A printed volume card, 16.4 × 32 × 0.3 mm, lies flush in a raised pad on the back of a pipette's handle, and needs a cover through which it can be read. The cover slides down over the pad and must come off by thumb, because three of the handle's screws lie under the card; 20,000 are needed a year, and they are wiped with isopropanol. The pad stands 2 mm above a flat bed, 26 mm wide and 38 long, which lies 3.7 mm below the handle's back; its flanks are undercut by 19.5°, its face narrows from 19.8 mm at the bed's lower end to 19 at the upper, and 36 mm up it carries a conical pip 0.6 mm high and 4 mm across.

The card has to be read through this piece, so it is clear PC, injection moulded in a polished tool. PC also bears the small bend of a snap.

- A dovetail groove grips the undercut pad. It narrows upward with the pad, so the clip runs free and only closes up when it is home. The groove is open at its wide lower end, where one side core draws out.
- At the top edge a notch 4 mm wide drops over the pip and holds the clip by about 0.4 mm. The pip's flank is shallow, so a thumb can still push it off.
- The wall over the card is 1.2 to 1.5 mm thick.
- The outside is level with the handle's back along the middle. The back is crowned and the clip flat, so the clip's long edges stand up to 1.6 mm above it where the two meet. They are rounded to 1.3 mm, since a hand closes over it.
- One ridge, 0.5 mm high and 18 mm wide, about a thumb's width, gives the thumb a hold at the lower end. It reaches 1.3 mm up from the bed's lower end, and the card starts 1.6 mm up, so the whole card stays clear. Three ridges 2 mm apart would give more hold, but they would reach 5.7 mm up and blur the card's lowest 4 mm.

CAD program (CadQuery, mm):

```python
"""Card clip.

Drawn at its place in the handle, which is 200 long: x across, y toward the back, z up.
The bed lies at y = 10.3, and its lower end at z = 162.
"""

import cadquery as cq

DRAFT = 0.6
LENGTH = 200
BACK = 14
CLIP_Z, CLIP_BED, CLIP_W, DOVETAIL_W, DOVETAIL_TOP = 162, 10.3, 24.2, 19.8, 12.3
CLIP_PIP_Z = 198


def rib(width, height, z, top, root, slope):
    """A block with these sizes at y = top, which grows by the slope toward y = root."""
    g = abs(root - top) * slope
    return (
        cq.Workplane("XZ", origin=(0, root, z + height / 2))
        .rect(width + 2 * g, height + 2 * g)
        .workplane(offset=root - top)
        .rect(width, height)
        .loft(ruled=True)
    )


def dovetail():
    """It narrows upward, so that the clip runs free until it is home."""
    top, root = DOVETAIL_W / 2 + 0.2, DOVETAIL_W / 2 - 0.9
    return (
        cq.Workplane("XY", origin=(0, 0, CLIP_Z - 1))
        .polyline([
            (-root, CLIP_BED - 0.6),
            (root, CLIP_BED - 0.6),
            (top, DOVETAIL_TOP + 0.5),
            (-top, DOVETAIL_TOP + 0.5),
        ])
        .close()
        .extrude(LENGTH - CLIP_Z + 2, taper=DRAFT)
    )


half = CLIP_W / 2
part = (
    cq.Workplane("XY", origin=(0, 0, CLIP_Z + 0.1))
    .polyline([
        (-half, CLIP_BED + 0.05),
        (half, CLIP_BED + 0.05),
        (half - 0.2, BACK),
        (0.2 - half, BACK),
    ])
    .close()
    .extrude(LENGTH - CLIP_Z - 1.1)
    .edges("|Z and >Y")
    .fillet(1.3)
)

pip_notch = cq.Workplane("XY", origin=(-2, CLIP_BED, CLIP_PIP_Z - 1.35)).box(
    4, 18 - CLIP_BED, LENGTH - CLIP_PIP_Z + 1.35, centered=False
)
part = part.cut(dovetail().translate((0, 0.06, 0))).cut(pip_notch)

# thumb ridge, which ends below the card
part = part.union(rib(18, 0.4, CLIP_Z + 0.6, BACK + 0.5, BACK - 0.1, 0.6))

# Moves the origin to the middle of the bed's lower end
result = part.translate((0, -CLIP_BED, -CLIP_Z))
```
